Two brackets a year hold the rear lamps of a cave robot, and their screws also press down the rear edge of its gasketed deck. The datum is the line of two M3 threads, 12 mm apart, in a bar under the deck. The rear wall's outer face is 12.7 mm behind that line, and a plug's head on the deck ends 9.6 mm ahead of it. The lamp is 26 mm across, weighs 11 g and has two M3 threads 15 mm apart with a 4.7 mm lead outlet between them. Its lead enters the wall through a bush 15.6 mm below the deck's top, and should run straight. Expect knocks, mud and water.

A lamp of 11 g needs little metal, so knocks decide: 1.9 mm 5052 sheet, which bends without cracking over a radius of its own thickness. It is laser-cut, bent once and anodised black.

The foot lies on the deck and the flange hangs down behind the wall. This puts the lamp's centre 15.6 mm below the deck, level with the bush, so the lead runs straight through a 5 mm hole. The flange's inner face is 19.4 mm behind the screw line, which leaves 6.7 mm to the wall for the lamp's screw heads and the bush's lip.

The foot is 28 mm long and ends 8.6 mm ahead of the screws, 1 mm short of the plug's head. At 24 mm the bracket is narrower than the lamp, and its lower end is rounded to follow it.

The part in OpenSCAD (millimetres):

```openscad
// Rear lamp bracket.

$fn = 96;

SIDES = [1, -1];  // left, right
CLEARANCE_3 = 3.4;
THICK = 1.9;
TAIL_Y = 186;
BAR_W = 12.7;
REAR_BAR_Y = TAIL_Y - BAR_W / 2;
LAMP_Y = 199;
LAMP_DROP = 17.5;
LAMP_SCREW_X = 7.5;
LAMP_BRACKET_W = 24;
LAMP_FOOT_X = 6;
// the rear brackets' screws go through the deck into the rear cross bar, and hold its edge down
REAR_BRACKET_L = 28;
REAR_FOOT_Y = LAMP_Y - REAR_BAR_Y;
LEAD_HOLE = 5;
eps = 0.01;

function arc(centre, r, from, to, steps = 24) =
    [for (i = [0:steps]) let (a = from + (to - from) * i / steps)
        centre + r * [cos(a), sin(a)]];

// Sheet bent once, with its inner corner at the origin: one leg along +x, the other along -y.
module angle_section(first, second, t) {
    polygon(concat(
        [[first, 0]],
        arc([t, -t], t, 90, 180),
        [[0, -second], [-t, -second]],
        arc([t, -t], 2 * t, 180, 90),
        [[first, t]]
    ));
}

// Outline of one leg, from behind the bend to its rounded end at y = length.
module leg(length, corner_r) {
    hull() {
        translate([-LAMP_BRACKET_W / 2, -THICK - 1])
            square([LAMP_BRACKET_W, 1]);
        for (s = SIDES)
            translate([s * (LAMP_BRACKET_W / 2 - corner_r), length - corner_r])
                circle(corner_r);
    }
}

// Origin under the foot, in the plane of the flange's inner face.
module lamp_bracket(length, foot_y, corner_r) {
    half = LAMP_BRACKET_W / 2;
    centre = THICK - LAMP_DROP;
    drop = half - centre;
    through = 2 * max(length, drop) + 2;

    intersection() {
        rotate([90, 0, 90])
            linear_extrude(LAMP_BRACKET_W + 2 * eps, center = true)
                angle_section(length + eps, drop + eps, THICK);

        // foot
        linear_extrude(through, center = true)
            difference() {
                leg(length, corner_r);
                for (s = SIDES)
                    translate([s * LAMP_FOOT_X, foot_y])
                        circle(d = CLEARANCE_3);
            }

        // flange
        rotate([-90, 0, 0])
            linear_extrude(through, center = true)
                difference() {
                    leg(drop, half - 0.5);
                    translate([0, -centre])
                        circle(d = LEAD_HOLE);
                    for (s = SIDES)
                        translate([s * LAMP_SCREW_X, -centre])
                            circle(d = CLEARANCE_3);
                }
    }
}

lamp_bracket(REAR_BRACKET_L, REAR_FOOT_Y, 1);
```
